A planetary gearbox drives a belt pulley, and this part carries both. Datum: the gearbox's axis and its output face.

The gearbox has an 80 mm spigot, a 90 mm square flange with four M6 threads on a 100 mm circle at 45 degrees, and a 20 mm shaft that ends 68 mm beyond the face. The pulley is keyed to the shaft. It is 76 mm in diameter and 35 mm wide, with its middle 34 mm from the face. The belt is 30 mm wide and its two runs leave 36 mm above and below the axis.

A vertical steel plate to mount on stands 71 mm behind the axis. The belt pulls away from it with up to 2.5 kN, and the gearbox shaft should not carry that pull as a cantilever. A side wall stands 93 mm from the output face. Dusty. 120 a year.

To relieve the shaft I support its end too, so the part becomes a fork: gearbox on one cheek, ball bearing in the other, pulley between. It is milled from a 120 x 100 x 72 mm block of 6061 and anodised.

The two bores must line up, or the shaft bends at each turn. Both are cut from the gearbox side in one set-up: 80 mm through the 12 mm inner cheek, then 46.98 mm, 14 deep, for a 6204-2RS bearing, sealed against the dust, in the outer cheek, against a 4 mm lip. The 80 mm bore also lets the 76 mm pulley through, so gearbox and pulley go in as one unit.

The gap is 42 mm wide and open toward the belt. The gearbox screws are reached through 11 mm holes in the outer cheek. Ordinary 6 mm heads end 1 mm short of the belt, but the belt has just that 1 mm of play to the pulley's flange, and would then rub on them. The screws therefore have low heads, 4 mm high (DIN 7984), which stay 2 mm clear even with the belt against the flange.

Behind the gap stands a 21 mm web. Four blind M8 threads in the rear face, 56 x 70 mm apart, surround the line of the belt's pull.

The model, in build123d:

```python
"""Drive fork. About the gearbox's axis: the gearbox is on z = 0, the pulley between the cheeks, the shaft's end in a bearing. Its +x face is screwed to the vertical steel plate."""

import math
from collections import namedtuple
from build123d import *

X, Y, Z = Vector(1, 0, 0), Vector(0, 1, 0), Vector(0, 0, 1)
SIDES = (-1, 1)
Tube = namedtuple("Tube", "w h wall r")
LEAD_IN = 0.5  # chamfer at the mouth of each bore
PITCH = {3: 0.5, 4: 0.7, 5: 0.8, 6: 1, 8: 1.25, 10: 1.5, 12: 1.75, 14: 2, 16: 2, 20: 2.5}
CLEAR = {3: 3.4, 4: 4.5, 5: 5.5, 6: 6.6, 8: 9, 10: 11, 14: 15.5, 16: 17, 20: 21}
Rail = namedtuple("Rail", "w h waist pitch screw hole head sink top gap block_w block_l steel_l holes deep")
RAIL_30 = Rail(28, 26, 20.5, 80, 8, 9, 14, 12, 45, 6, 60, 97.4, 70, (40, 40), 10)
Pad = namedtuple("Pad", "w seat bar ledge")  # a rail's pad: width, height of the milled seat, height of the bar, width of the datum ledge
REACH_SPIGOT = 80
REACH_CIRCLE = 100
LIFT_PAD = Pad(70, 13, 16, 21)
BEAM = Tube(80, 80, 4, 8)
SADDLE_T = 20
SADDLE_SEAT = 4
SADDLE_Y = SADDLE_SEAT - LIFT_PAD.seat - RAIL_30.top
BEAM_BACK = SADDLE_Y - SADDLE_T
BEAM_FRONT = BEAM_BACK - BEAM.h
TRAVERSE_PAD = Pad(35, 13, 16, 7)
CARRIAGE_T = 12
CARRIAGE_SEAT = 1
CARRIAGE_BACK = BEAM_FRONT - TRAVERSE_PAD.seat - RAIL_30.top + CARRIAGE_SEAT
ARM_ROOT = CARRIAGE_BACK - CARRIAGE_T
DRIVE_FORK = (120, 100, 72)
DRIVE_FORK_BOLTS = (56, 70)
FORK_CHEEK, FORK_GAP, FORK_THROAT, FORK_BEARING, FORK_SEAT, FORK_SHOULDER = 12, 42, 50, (20, 47, 14), 46.98, 41  # 6204-2RS in an N7 seat
REACH_DRIVE_Y = -294


def at(x, y, z, up=Z, along=None):
    """A place: the piece's z points along up, its x along along."""
    return Location(Plane((x, y, z), x_dir=(Y if abs(up.X) > 0.9 else X) if along is None else along, z_dir=up))


def grid(a, b, x=0, y=0):
    return [(x + i * a / 2, y + j * b / 2) for i in SIDES for j in SIDES]


def circle(d, count, start=0):
    return [(d / 2 * math.cos(t), d / 2 * math.sin(t)) for t in (math.radians(start + 360 * k / count) for k in range(count))]


def turned(profile):
    """A solid of revolution about z from its (radius, z) outline."""
    with BuildPart() as part:
        with BuildSketch(Plane.XZ):
            Polygon(*profile, align=None)
        revolve(axis=Axis.Z)
    return part.part


def blind_thread(d, depth):
    """The room of a blind tapped hole below z = 0: thread, three more pitches of core hole, and the drill's point."""
    core, floor = round(d - PITCH[d], 1) / 2, depth + 3 * PITCH[d]
    return turned([(0, 0), (d / 2, 0), (d / 2, -depth), (core, -depth), (core, -floor), (0, -floor - 0.6 * core)])


def lead_in(d):
    """The chamfer at the mouth of a bore that begins at z = 0 and runs down."""
    return turned([(0, 0), (d / 2 + LEAD_IN, 0), (d / 2 - LEAD_IN, -2 * LEAD_IN), (0, -2 * LEAD_IN)])


FORK_ROOT, FORK_OUTER = ARM_ROOT - REACH_DRIVE_Y, FORK_CHEEK + FORK_GAP

with BuildPart() as fork:
    with BuildSketch():
        with Locations((FORK_ROOT, 0)):
            Rectangle(*DRIVE_FORK[:2], align=(Align.MAX, Align.CENTER))
    extrude(amount=DRIVE_FORK[2])
    with BuildSketch(Plane.XZ) as gap:
        with Locations((FORK_THROAT, FORK_CHEEK)):
            RectangleRounded(2 * DRIVE_FORK[0], FORK_GAP, 10, align=(Align.MAX, Align.MIN))
    extrude(gap.sketch, amount=DRIVE_FORK[1], both=True, mode=Mode.SUBTRACT)
    with Locations(at(0, 0, 0, -Z)):  # spigot and seat are bored in one set-up
        Hole(REACH_SPIGOT / 2, FORK_CHEEK)
        Hole(FORK_SEAT / 2, FORK_OUTER + FORK_BEARING[2])
        Hole(FORK_SHOULDER / 2)
        add(lead_in(REACH_SPIGOT), mode=Mode.SUBTRACT)
    with Locations(at(0, 0, FORK_OUTER, -Z)):
        add(lead_in(FORK_SEAT), mode=Mode.SUBTRACT)
    with Locations(*[(x, y, DRIVE_FORK[2]) for x, y in circle(REACH_CIRCLE, 4, 45)]):  # the gearbox's screws pass through the outer cheek; low heads, DIN 7984, clear the belt
        CounterBoreHole(CLEAR[6] / 2, 5.5, DRIVE_FORK[2] - FORK_OUTER)
    with Locations(*[at(FORK_ROOT, y, z, X) for z, y in grid(*DRIVE_FORK_BOLTS, DRIVE_FORK[2] / 2)]):
        add(blind_thread(8, 16), mode=Mode.SUBTRACT)

result = fork.part
```
